One bracket is to serve four places in a small robot arm, 8,000 a year, joining a turning joint to the next link. Taking the joint's axis as datum, it grips two servo horns whose outer faces are 50 mm apart, each with four M3 threads on a 14 mm circle and a screw head of 5.6 mm at the centre; in two of the places one horn gives way to a flanged ball bearing, 8 mm outside and 2.5 mm wide with a 0.6 mm flange, which has only 0.9 mm of free space inboard of the bracket. The next link bolts on 53.5 mm from the axis with four M3 screws on a 14 mm circle and a servo lead through their middle, whatever turns inside needs 45 mm of clear radius, and a stalled servo puts in 1.7 N m through one side.

Two parallel faces and a third square to them make a U. I bend it from 2 mm 5052-H32 cut by laser, so the four uses share one program and one set-up.

The legs are 50 mm apart inside and 25 mm wide, with round ends about the axis. Both carry the same pattern: four 3.4 mm holes on the 14 mm circle and a 7.99 mm bore, reamed, with a 0.3 mm lead-in outside. That bore passes the horn's centre screw or holds the bearing by a light press, so either leg can be the free one. The bearing's body behind its flange is 1.9 mm long and stays within the 2 mm leg, clear of what lies inboard.

The web's inner face is 51.5 mm from the axis, which leaves room for screw heads outside the 45 mm. Its 8 mm bore passes the lead.

If the whole 1.7 N m comes in through one leg, it twists the web. Beside the 2.5 mm hole there, that makes 3 × 1700 / (22.5 × 2²) = 57 MPa in shear, about half of what the sheet bears.

The model, in build123d:

```python
"""U-bracket. The long U-bracket: its joint on the z axis, its web at x = FORK_LONG."""

from math import cos, radians, sin
from build123d import *

CLEAR_M2 = 2.2
CLEAR_M3 = 3.4
HORN_CIRCLE = 14
ARM_T, BRACKET_WIDE, FORK_INSIDE, FORK_LONG = 2, 25, 50, 53.5
FORK_HOLES, PATTERN_BORE, LEAD_IN = (20.5, 38), 8, 0.3
PIVOT_SEAT = 7.99
ELBOW_HOLDER_LONG = 40.5


def polar(radius, angle, centre=(0, 0)):
    return centre[0] + radius * cos(radians(angle)), centre[1] + radius * sin(radians(angle))


def arcs_and_lines(runs):
    """A face through single points and three-point arcs, joined by straight lines."""
    runs, edges = [[Vector(p) for p in run] for run in runs], []
    for run, following in zip(runs, runs[1:] + runs[:1]):
        if len(run) == 3:
            edges.append(Edge.make_three_point_arc(*run))
        if (following[0] - run[-1]).length > 1e-6:
            edges.append(Edge.make_line(run[-1], following[0]))
    face = Face(Wire(edges))
    return face if face.normal_at().Z > 0 else -face


def disc(d, at=(0, 0)):
    return Face(Wire.make_circle(d / 2, Plane((*at, 0))))


def ring_of(count, start=0, centre=(0, 0), d=HORN_CIRCLE):
    return [polar(d / 2, start + 360 / count * k, centre) for k in range(count)]


def horn_pattern(centre=(0, 0), start=0, screw=CLEAR_M3, bore=PATTERN_BORE):
    """The brackets' standard pattern: a bore, four screw holes and four small ones on the horn's circle."""
    return [disc(bore, centre), *(disc(screw, p) for p in ring_of(4, start, centre)), *(disc(CLEAR_M2, p) for p in ring_of(4, start + 45, centre))]


def bend(sheet, a, b, angle, t):
    """Adds a bend of radius t along the edge a to b of a sheet that lies to its left, upward for a positive angle.
    Gives the flange's plane: x along the bend from its middle, y away from it."""
    along = (Vector(b) - Vector(a)).normalized()
    middle = (Vector(a) + Vector(b)) / 2
    edge = sheet.location * Plane(middle, x_dir=-along, z_dir=(0, 0, 1)).location
    half, centre = (Vector(b) - Vector(a)).length / 2, 2 * t if angle > 0 else -t
    section = Face(Wire.make_polygon([(-half, 0, 0), (half, 0, 0), (half, 0, t), (-half, 0, t)]))
    revolve(section.moved(edge), Axis((0, 0, centre), (1 if angle > 0 else -1, 0, 0)).located(edge), abs(angle))
    return Plane(edge * Pos(0, 0, centre) * Rot(angle, 0, 0) * Pos(0, 0, -centre))


FORK_WEB, HOLDER_WEB = (Plane((x, 0, 0), x_dir=(0, 1, 0), z_dir=(-1, 0, 0)) for x in (FORK_LONG, ELBOW_HOLDER_LONG))

half, flat, reach = BRACKET_WIDE / 2, FORK_INSIDE / 2 - ARM_T, FORK_LONG - 2 * ARM_T
with BuildPart() as fork:
    with BuildSketch(FORK_WEB):
        Rectangle(BRACKET_WIDE, 2 * flat)
        add([*horn_pattern(), disc(2.5, (0, 17.5)), disc(2.5, (0, -17.5))], mode=Mode.SUBTRACT)
    extrude(amount=ARM_T)
    for way in (-1, 1):
        with BuildSketch(bend(FORK_WEB, (half * way, flat * way), (-half * way, flat * way), 90, ARM_T)):
            add(arcs_and_lines([[(-half, 0)], [(half, 0)], [polar(half, angle, (0, reach)) for angle in (0, 90, 180)]]))
            add([*horn_pattern((0, reach), bore=PIVOT_SEAT), *(disc(2.6, (0, reach - x)) for x in FORK_HOLES)], mode=Mode.SUBTRACT)
        extrude(amount=ARM_T)
    mouths = fork.edges().filter_by(GeomType.CIRCLE).filter_by(lambda e: abs(2 * e.radius - PIVOT_SEAT) < 0.001).group_by(Axis.Z)
    chamfer(mouths[0] + mouths[-1], LEAD_IN)

result = fork.part
```
